Two equal side plates carry a cradle for a wind-turbine blade. Coordinates are from the pivot axis, x to the right, z up, in mm.

- Pivot tube: 110 diameter.
- Cross tubes, 120 x 60, end on the plate. Back, sloping 68°: (-271, 341), (-95, 777). Bed, sloping 28°: (11, 140), (223, 253), (439, 368). A 50 mm square tube: (728, 514).
- The seat's lines start at (-269, 259) and (-66, 137). Stay outside them, but at the heel between them up to 50 inside is free.
- Frame holes for 25 mm pins: (228, -9) and (310, 48). The second must also lock at 12° tilt, right side up.
- Clamp arm: turns on a 30 mm journal at (-86, 788), whose 29.6 mm stub is welded into this plate; the arm's 12 mm pin, 55 from there at 245°, swings from -5.5° to 15° and stops on this plate.

Each plate carries 15 kN of blade, and an estimated 3.4 kN m at the heel. Outdoors, coastal. 24 a year.

All interfaces lie in one plane, so this is a flat plate of 15 mm S355, laser-cut and later galvanised with the cradle. It is about 1.2 m wide and 0.9 m high, an L that follows the back and bed tubes.

The heel decides the thickness. There the plate is 76 mm wide between an inner radius of 200 mm and an outer one of 150 mm. Its section modulus is 15 x 76² / 6 = 14,400 mm³, so 3.4 kN m gives 236 MPa against a yield of 355 MPa. The large radii keep the stress from peaking.

- Pivot hole: 111 mm, so the tube slides through.
- Pin holes: 25.5 mm. The third is the second one turned back by 12° about the pivot, at (313, -17).
- Arm: a 30 mm hole for the journal's stub, with 0.4 mm of play for welding, and a slot 16 mm wide and 31.6 mm long whose ends stop the 12 mm pin at both limits. The slot is straight, and halfway through the swing the pin stands 0.9 mm off its centre line. A width of 14 mm would leave 0.1 mm there, which the zinc and the cut's tolerance use up, so the pin could jam; 16 mm leaves 1.1 mm.

CAD program (OpenSCAD, mm):

```openscad
// Cradle plate, flat in XY with the pivot axis at the origin: y is the brief's z, and the thickness runs from z = 0 to 15.
//
// PIVOT and the other places are measured on the vehicle, until from_pivot moves them.

$fn = 180;

DECK = 615;
DECK_T = 15;
UNDER_DECK = DECK - DECK_T;
SEAT = 2;  // how deep the turntable's ring is let in, below and above; it only sets the frame's height, and isn't the blade's seat
SWIVEL_H = 50;
SWIVEL_Z = UNDER_DECK - SEAT;
LOAD_PLATE_T = 20;
TABLE_Z = SWIVEL_Z + SWIVEL_H - SEAT + LOAD_PLATE_T;
LOCK_GAP = 36;
CASTING = [162, 178, 118];
POST = [120, 120, 4];
BEAM_Z = 184;
BEAM_TOP = BEAM_Z + POST[1] / 2;
BRACE_X = -160;
BRACE_ANGLE = 35;
TABLE_TOP = TABLE_Z - 4 + CASTING[2];
FRAME_Z = TABLE_TOP + LOCK_GAP;
PIVOT = [-318, 1118];
PIVOT_TUBE = [110, 8];
TILT_RANGE = 12;
CRADLE_T = 15;
LOCK_ALONG = [85, 185];
LOCK_HOLE = 25.5;
BACK_AT = [-587, 1377];
BACK_ANGLE = 68;
HEEL_PATH = [[122, -43], [120, -19]];
BED_ANGLE = 28;
NECK = [-474, 1316, 200];  // a corner of the side plates' inner edge, and its radius
PAD_BOLTS = [[-312, 2005], [-404, 1906]];
JAW_RANGE = [-5.5, 15];
JAW_JOURNAL = 30;
// a pin in the arm, at a radius and angle from its pivot, ends the jaw's swing in a slot, which is straight but has room for the pin's arc
JAW_PIN = [12, 40];
JAW_PIN_AT = [55, 245];
JAW_SLOT_W = 16;

function polar(r, angle, centre = [0, 0]) = centre + r * [cos(angle), sin(angle)];

HEEL = polar(HEEL_PATH[0][0], HEEL_PATH[0][1], BACK_AT);
BED_AT = polar(HEEL_PATH[1][0], HEEL_PATH[1][1], HEEL);
LOCK_PINS = [for (s = LOCK_ALONG) polar(s, BRACE_ANGLE, [BRACE_X, FRAME_Z + BEAM_TOP])];

function unit(v) = v / norm(v);

// The arc that rounds the corner here = [x, y, radius], as points.
function corner(before, here, after) =
    let (
        p = [here.x, here.y],
        r = here[2],
        a = unit([before.x, before.y] - p),
        b = unit([after.x, after.y] - p),
        half = acos(a * b) / 2,
        centre = p + unit(a + b) * r / sin(half),
        start = p + a * r / tan(half) - centre,
        turn = (a.y * b.x - a.x * b.y > 0 ? 1 : -1) * (180 - 2 * half),
        steps = max(2, ceil($fn * abs(turn) / 360))
    )
    [for (i = [0:steps]) polar(r, atan2(start.y, start.x) + turn * i / steps, centre)];

// The outline through corners [x, y, radius].
function outline(points) =
    let (n = len(points))
    [for (i = [0:n - 1]) each corner(points[(i + n - 1) % n], points[i], points[(i + 1) % n])];

module holes(points, d) {
    for (p = points) translate(p) circle(d = d);
}

function from_pivot(point) = point - PIVOT;

// The place on the cradle that comes to this point when it is tilted by the angle.
function turned_back(point, angle) =
    let (p = from_pivot(point))
    polar(norm(p), atan2(p.y, p.x) - angle);

CRADLE_LOCKS = [
    from_pivot(LOCK_PINS[0]),
    from_pivot(LOCK_PINS[1]),
    turned_back(LOCK_PINS[1], TILT_RANGE)
];

module jaw_slot() {
    r = JAW_PIN_AT[0];
    angle = JAW_PIN_AT[1];
    half = (JAW_RANGE[1] - JAW_RANGE[0]) / 2;
    length = 2 * r * sin(half) + JAW_PIN[0];
    translate(from_pivot(PAD_BOLTS[1]))
        rotate(angle + (JAW_RANGE[0] + JAW_RANGE[1]) / 2)
            translate([r * cos(half), 0])
                hull()
                    for (side = [-1, 1])
                        translate([0, side * (length - JAW_SLOT_W) / 2])
                            circle(d = JAW_SLOT_W);
}

x = PIVOT[0];
z = PIVOT[1];
rim = [
    [-447, 1085, 10], [x - 70, 1085, 10], [x - 50, z - 70, 20], [x + 50, z - 70, 20],
    [x + 70, 1072, 10], [15, 1072, 40], [45, 1170, 40], [5, 1222, 20], [-95, 1232, 8],
    [460, 1590, 15], [460, 1704, 15],
    concat(polar(45, BED_ANGLE, BED_AT), 120),
    NECK,
    concat(polar(10, BACK_ANGLE, BACK_AT), 40),
    concat(polar(645, BACK_ANGLE, BACK_AT), 10),
    [-452, 1970, 15], [-737, 1346, 20], [-714, 1290, 15], [-515, 1258, 150], [-447, 1210, 40]
];

linear_extrude(CRADLE_T)
    difference() {
        translate(-PIVOT) polygon(outline(rim));
        holes([[0, 0]], PIVOT_TUBE[0] + 1);
        holes(CRADLE_LOCKS, LOCK_HOLE);
        holes([from_pivot(PAD_BOLTS[1])], JAW_JOURNAL);
        jaw_slot();
    }
```
